In a patient lift, a spring stands on a travelling nut and bears the carriage. This part sits between nut and spring and slides in a tube that hangs from the carriage and is open below.

- Tube: 47.6 mm square inside, corner radius 1 mm, aluminium, greased. It must keep the part from turning.
- Nut: bronze, 26 mm barrel standing 26 mm above a flange of 46 mm diameter and 8 mm thickness. The flange lies under the part and has four clear holes for M5 x 20 screws on a 36 mm circle.
- The barrel must stand at least 8 mm out of the top, to hold a buffer tube.
- Spring: 44 mm outside, 4 mm wire, on the top face.
- The screw through the nut may run slightly off the tube's centre.
- Load: 683 N down, and 1 N m of turning from the nut.
- A sensor outside one tube wall reads a magnet, 6 mm in diameter and 3 mm thick.
- 200 a year.

This piece rubs along an aluminium tube under light side load, so I mill it from acetal, which slides well and won't score the tube.

It is 46.8 mm square, 0.4 mm clear a side, with corners of 4 mm that stay off the tube's own radii. A square can't turn in a square tube, so the 1 N m needs no key.

It is 16 mm thick. The M5 x 20 screws pass the 8 mm flange and take 12 mm of thread, and 10 mm of barrel stands out for the buffer. The load goes straight down from spring to flange, so the threads only hold the two together.

The centre hole is 26.5 mm, 0.25 mm clear round the barrel, so that the nut finds its own place on the screw before it is tightened. A blind hole of 5.9 mm, halfway up one side, grips the magnet. It is 3.5 mm deep, so the magnet sits below the sliding face.

The part in OpenSCAD (millimetres):

```openscad
// Nut carrier. It slides in the greased spring tube, which is open below: the nut can lift the carriage, but never pull it down.

$fn = 96;
eps = 0.01;

TUBE_WALL = 1.6;
SPRING_TUBE_W = 50.8;
SPRING_ROOM = SPRING_TUBE_W - 2 * TUBE_WALL;
CARRIER_T = 16;
TUBE_PLAY = 0.8;
MAGNET_SEAT = [5.9, 3.5];  // diameter, depth
NUT_D = 26;
NUT_PCD = 36;

width = SPRING_ROOM - TUBE_PLAY;

module rounded_square(w, r) {
    offset(r = r) square(w - 2 * r, center = true);
}

// A bore down from z = 0.
module bore(d, depth) {
    translate([0, 0, -depth]) cylinder(d = d, h = depth + eps);
}

module carrier() {
    difference() {
        linear_extrude(CARRIER_T) difference() {
            rounded_square(width, 4);
            circle(NUT_D / 2 + 0.25);  // the nut finds its own place on the screw
            for (a = [45 : 90 : 315])
                rotate(a) translate([NUT_PCD / 2, 0]) circle(d = 5);
        }
        translate([-width / 2, 0, CARRIER_T / 2])
            rotate([0, -90, 0])
                bore(MAGNET_SEAT[0], MAGNET_SEAT[1]);
    }
}

carrier();
```
